- Carries one wheel axle of a field robot in the wall of its tub.
- Datum: the axle's line and the wall's outer face; outward is positive.
- Wall: 5 mm thick, hole 56.4 mm; M6 screw places 40.8 mm to each side and 19 mm above and below the axle.
- At two of the four wheels the hole and the screw places are level slots, 6 mm longer: there the housing slides to tension the belt. A jack screw holds it against the pull, on the flange's edge, level with the axle, 53 mm from it and at 6.
- Bearings, 25 × 47 × 16: one from -18 to -2, one from 21 to 37. A collar on the axle keeps their inner rings apart. The axle must not shift endwise.
- Seal 32 × 42 × 7 outside the bearings.
- Fitted from outside with its pulley, 52 mm across, already on the axle. The pulley starts at -25, the turning wheel hub at 49.
- Loads: belt pull 3.9 kN, level, at -42.5; wheel load 1,000 N at 67.5; side load 360 N, 165 lower.
- Nothing lower than 35 mm under the axle. Mud and water outside.
- Forty a year.

Everything that matters here is round and on one axis, so I turn the housing from 6061 bar. One 47 mm bore takes both bearings from the inner end, which keeps them in line. The outer one stops against a land of 38 mm bore; a circlip groove at -18 holds the inner one, and with the axle's collar between them nothing can move endwise. The seal sits in a 42 mm bore beyond the land.

The body is 56 mm across, to enter the hole that the pulley has just passed, and runs from -24 to 47, clear of pulley and hub. That leaves a 4.5 mm wall, 3.25 at the groove. The belt loads the inner bearing with 3.9 × 71.5 / 39 = 7.2 kN, only 10 MPa on its seat.

A flange 106 mm across and 10 thick takes four M6 screws, the hardest pulled by under 3 kN. Its lower edge is milled flat at 33 mm to keep the ground clearance.

CAD program (FreeCAD, mm):

```python
"""Bearing housing. z runs outward along the axle from the tub's middle, so the wall's outer face is z = 210; y points up."""

import math
import FreeCAD as App
import Part
from FreeCAD import Vector

CLEAR = {2.5: 2.9, 3: 3.4, 4: 4.5, 5: 5.5, 6: 6.6, 8: 9}
TUB_W = 420
BEARING_OD = 47
BEARING_W = 16
INNER_BEARING, OUTER_BEARING = 192, 231
HOUSING_FROM, HOUSING_TO, HOUSING_D, HOUSING_LAND = 186, 257, 56, 38
HOUSING_PILOT = HOUSING_D  # the pulleys pass the same hole
FLANGE_D, FLANGE_T, FLANGE_FLAT, FLANGE_PCD, FLANGE_ANGLE = 106, 10, 33, 90, 25
FLANGE_HOLES = [(FLANGE_PCD / 2 * math.cos(math.radians(a)), FLANGE_PCD / 2 * math.sin(math.radians(a))) for a in (FLANGE_ANGLE, 180 - FLANGE_ANGLE, 180 + FLANGE_ANGLE, -FLANGE_ANGLE)]
CLIP_GROOVE = 49.5
CLIP_SLOT = 1.85
SEAL_OD = 42
SEAL_W = 7
Z = Vector(0, 0, 1)


def block(x0, x1, y0, y1, z0, z1):
    return Part.makeBox(x1 - x0, y1 - y0, z1 - z0, Vector(x0, y0, z0))


def turned(points):
    """Revolves corners (r, z) about z, starting on the -y side so that the flange's flat removes the rim's seam."""
    corners = [Vector(0, -r, z) for r, z in points]
    face = Part.Face(Part.makePolygon(corners + corners[:1]))
    return Part.makeSolid(face.revolve(Vector(0, 0, 0), Z, 360).Shells[0])


def housing_outside():
    r, pilot, wall = HOUSING_D / 2, HOUSING_PILOT / 2, TUB_W / 2
    return [(pilot - 1, HOUSING_FROM), (pilot, HOUSING_FROM + 1), (pilot, wall), (FLANGE_D / 2, wall), (FLANGE_D / 2, wall + FLANGE_T), (r, wall + FLANGE_T), (r, HOUSING_TO - 1), (r - 1, HOUSING_TO)]


def housing_inside():
    r, seal, stop = BEARING_OD / 2, HOUSING_TO - SEAL_W, OUTER_BEARING + BEARING_W
    return [(r + 0.5, HOUSING_FROM), (r, HOUSING_FROM + 1), (r, stop), (HOUSING_LAND / 2, stop), (HOUSING_LAND / 2, seal), (SEAL_OD / 2, seal), (SEAL_OD / 2, HOUSING_TO - 1), (SEAL_OD / 2 + 0.5, HOUSING_TO)]


def make_bearing_housing():
    housing = turned(housing_outside() + housing_inside()[::-1])
    housing = housing.cut(Part.makeCylinder(CLIP_GROOVE / 2, CLIP_SLOT, Vector(0, 0, INNER_BEARING), -Z))
    housing = housing.cut(block(-FLANGE_D, FLANGE_D, -FLANGE_D, -FLANGE_FLAT, HOUSING_FROM, HOUSING_TO))  # keeps the ground clearance
    for x, y in FLANGE_HOLES:
        housing = housing.cut(Part.makeCylinder(CLEAR[6] / 2, FLANGE_T, Vector(x, y, TUB_W / 2), Z))
    return housing


result = make_bearing_housing()
Part.show(result)
```
